- Job: the worm wheel that raises and lowers the barrel of a water monitor.
- Datum: wheel axis and mid-plane.
- Worm: hardenable steel, module 4, one start, right-hand, 20° pressure angle, 36 mm pitch diameter, axis 80 mm away. One turn of the worm must move the barrel by 1/31 of a turn.
- Shaft: 40 mm stainless, with seats for keys 12 mm wide and 32 mm long that stand 3 mm proud. Up to four fit round it.
- Bearings: their inner rings, 49 mm across, touch the wheel 18 mm either side of the mid-plane. Their outer rings mustn't be touched.
- Housing bore: 137 mm.
- Torque: 500 Nm rated, 1,000 Nm peak, at 6° a second over 95°.
- Greased; 40 a year.

Ratio and module fix 31 teeth on a 124 mm pitch circle. At 500 Nm the teeth carry 500 / 0.062 = 8.1 kN, slowly and with much sliding. Phosphor bronze runs well against steel under such conditions. The rim is 26 mm wide and hollowed to wrap round the worm, which spreads the load over more of each tooth. The hollow is turned into the blank. The gaps are roughed out on a dividing head, then finished by a slightly oversize hob that is fed straight in.

One low key would press on the bronze with 500 / 0.02 / (3 × 32) = 260 MPa. Four bring that down to 65, so the bore has four keyways, 3.3 mm deep.

The hub is 36 mm long and fills the space between the bearings. Its ends are only 49 mm across for the last millimetre, so they bear on the inner rings alone. The outside is 135 mm, 1 mm clear of the housing all round.

CAD program (FreeCAD, mm):

```python
"""Lift wheel."""

import math
import FreeCAD as App
import Part
from FreeCAD import Vector

SIDES = (-1, 1)  # the two flanks of a gap
SLIP = 0.06
WHEEL_HUB = 36
WHEEL_FACE = 26
MODULE = 4
WORM_D = 36
LIFT_TEETH = 31
WORM_PLAY = 0.4
HOB_R, THROAT = 21, 1.5  # pitch radius of the oversize hob, and depth of the hollow in a wheel's rim
LEAD = math.pi * MODULE
KEY = (28, 12, 8)
KEYWAY = 3.3
KEY_WAYS = (0, 90, 180, 270)  # degrees round the bore; four low keys share the torque
TRUNNION_BEARING = (40, 68, 15)

ORIGIN, AXIS = Vector(0, 0, 0), Vector(0, 0, 1)


def sin(a):
    return math.sin(math.radians(a))


def cos(a):
    return math.cos(math.radians(a))


def tan(a):
    return math.tan(math.radians(a))


def polar(r, a):
    return r * cos(a), r * sin(a)


def section(*corners):
    """Half the section of a round piece: corners (diameter, z), or (diameter, z, chamfer)."""
    points, cut = [Vector(c[0] / 2, 0, c[1]) for c in corners], []
    for k, (corner, p) in enumerate(zip(corners, points)):
        if len(corner) > 2:
            cut += [p + (q - p).normalize() * corner[2] for q in (points[k - 1], points[(k + 1) % len(points)])]
        else:
            cut.append(p)
    return Part.Face(Part.makePolygon(cut + cut[:1]))


def turned(*corners):
    return section(*corners).revolve(ORIGIN, AXIS, 360)


def both_ends(*half):
    """The corners of a section, and their mirror image below z = 0."""
    return [*half, *((d, -z, *c) for d, z, *c in half[::-1])]


def wheel_blank(teeth, bore):
    end, rim = WHEEL_HUB / 2, WHEEL_FACE / 2
    return turned(*both_ends((bore + SLIP, end, 0.5), (bore + 9, end), (bore + 9, end - 1), (bore + 18, end - 1), (bore + 18, rim), (MODULE * (teeth + 2) + 2 * THROAT, rim)))


def hob_lift(z):
    """How far the round hob stands out of a wheel, that far from the wheel's middle."""
    return HOB_R - math.sqrt(HOB_R ** 2 - z ** 2)


def flank_angle(teeth, s, r, z):
    """Degrees from +x to one flank of a worm wheel's gap, at that radius and that far from the wheel's middle. The involute runs out straight into the root."""
    pitch, half = MODULE * teeth / 2, (LEAD / 2 + WORM_PLAY) / 2 - hob_lift(z) * tan(20)
    working = max(r, pitch - MODULE / 2)
    pressure = math.acos(pitch * cos(20) / working)
    roll = math.tan(pressure) * r / working - pressure - tan(20) + math.radians(20)
    return math.degrees(s * (half / pitch + roll) + z * MODULE / WORM_D / pitch)


def tooth_gap(teeth):
    """The gap on +x, as a hob that is fed straight in would leave it: it wraps round the worm."""
    pitch = MODULE * teeth / 2
    wires = []
    for z in (k * (WHEEL_FACE + 1) / 6 for k in range(-3, 4)):
        root = pitch - 1.25 * MODULE + hob_lift(z)
        radii = [root + (pitch + MODULE + 2 * THROAT - root) * k / 5 for k in range(6)]
        flanks = [[Vector(*polar(r, flank_angle(teeth, s, r, z)), z) for r in radii] for s in SIDES]
        curves = []
        for flank_points in flanks:
            curve = Part.BSplineCurve()
            curve.interpolate(flank_points)
            curves.append(curve.toShape())
        inner, outer = (Part.LineSegment(flanks[0][end], flanks[1][end]).toShape() for end in (0, -1))
        wires.append(Part.Wire([curves[0], outer, curves[1], inner]))
    return Part.makeLoft(wires, True, False, False, 8)


teeth = LIFT_TEETH
bore = TRUNNION_BEARING[0]

gap = tooth_gap(teeth)
wheel = wheel_blank(teeth, bore)
wheel = wheel.cut(Part.makeTorus((MODULE * teeth + WORM_D) / 2, WORM_D / 2 - MODULE))
wheel.rotate(ORIGIN, AXIS, 180 / teeth)  # the seams of the round faces fall in a gap and a keyway
for k in range(teeth):
    wheel = wheel.cut(gap.rotated(ORIGIN, AXIS, (2 * k + 1) * 180 / teeth))
length = bore + 2 * KEYWAY
for way in KEY_WAYS[:2]:
    slot = Part.makeBox(length, KEY[1], WHEEL_HUB, Vector(-length / 2, -KEY[1] / 2, -WHEEL_HUB / 2))
    wheel = wheel.cut(slot.rotated(ORIGIN, AXIS, way))

result = wheel
Part.show(result)
```
